- Purpose: carry a fixed laser beam tube through a robot's mounting plate, and centre the seal carrier on its end.
- Datum: the plate's front face. The plate is 23 mm thick, with a machined 60 mm bore.
- Tube: drawn, 28 mm outside, arriving from behind on the bore's axis.
- Seal carrier: 40.94 mm outside, from 33 to 66 mm ahead of the datum. It slides in with the tube at assembly and must then be held on centre.
- Room ahead: 140 mm across, up to a drive's end face at 70 mm.
- Load: a few newtons of side force from a rotary seal. The part may be bonded in.
- 30 a year.

One turned piece ties tube, seal carrier and plate to the same axis. Aluminium 6061 is enough for a few newtons.

The body is 59.94 mm across, 0.06 mm under the plate's bore, and 24 mm long, so it passes right through. A 70 x 4 mm collar rests on the front face and sets the depth. The 28.2 mm tube seat runs through body and collar, 28 mm in all, and leaves 0.1 mm a side for adhesive.

In front, a sleeve of 41 mm bore and 4.5 mm wall reaches 55 mm from the plate. It holds the seal carrier over 22 mm of its length with 0.06 mm of play. It ends 15 mm before the drive.

CAD program (build123d, mm):

```python
"""Tube bush."""

from build123d import *

BREAK = 0.5
BEAM_HOLE = 60
DRAWN_SEAT = 28.2
MUFF_D = 41
GUIDE_PLAY = 0.06
MUFF_GUIDE_HUB = 50
BUSH_T, BUSH_COLLAR, BUSH_COLLAR_T, BUSH_SLEEVE = 24, 70, 4, 55  # the bush sits in a bored seat, and its sleeve centres the seal carrier, or muff
PROFILES = []


def half_section(points, lead_in=0.0):
    """The sketch of a round piece from (diameter, z); square outside corners get the lead-in."""
    points = [Vector(d / 2, z) for d, z in points]
    points = [p for p, q in zip(points, points[1:] + points[:1]) if (p - q).length > 1e-6]
    turn = sum(p.cross(q).Z for p, q in zip(points, points[1:] + points[:1]))
    outline = []
    for before, p, after in zip(points[-1:] + points, points, points[1:] + points[:1]):
        a, b = p - before, after - p
        if lead_in and p.X > 0 and a.cross(b).Z * turn > 0 and abs(a.dot(b)) < 1e-6 and min(a.length, b.length) >= 3 * lead_in:
            outline += [p - a.normalized() * lead_in, p + b.normalized() * lead_in]
        else:
            outline.append(p)
    PROFILES.append([(p.X, p.Y) for p in outline])
    return Plane.XZ * Face(Wire.make_polygon(outline))


points = [(DRAWN_SEAT, -BUSH_T), (BEAM_HOLE - GUIDE_PLAY, -BUSH_T), (BEAM_HOLE - GUIDE_PLAY, 0), (BUSH_COLLAR, 0), (BUSH_COLLAR, BUSH_COLLAR_T),
                        (MUFF_GUIDE_HUB, BUSH_COLLAR_T), (MUFF_GUIDE_HUB, BUSH_SLEEVE), (MUFF_D, BUSH_SLEEVE), (MUFF_D, BUSH_COLLAR_T), (DRAWN_SEAT, BUSH_COLLAR_T)]
lead_in = BREAK

with BuildPart() as piece:
    revolve(half_section(points, lead_in), Axis.Z)

result = piece.part
```
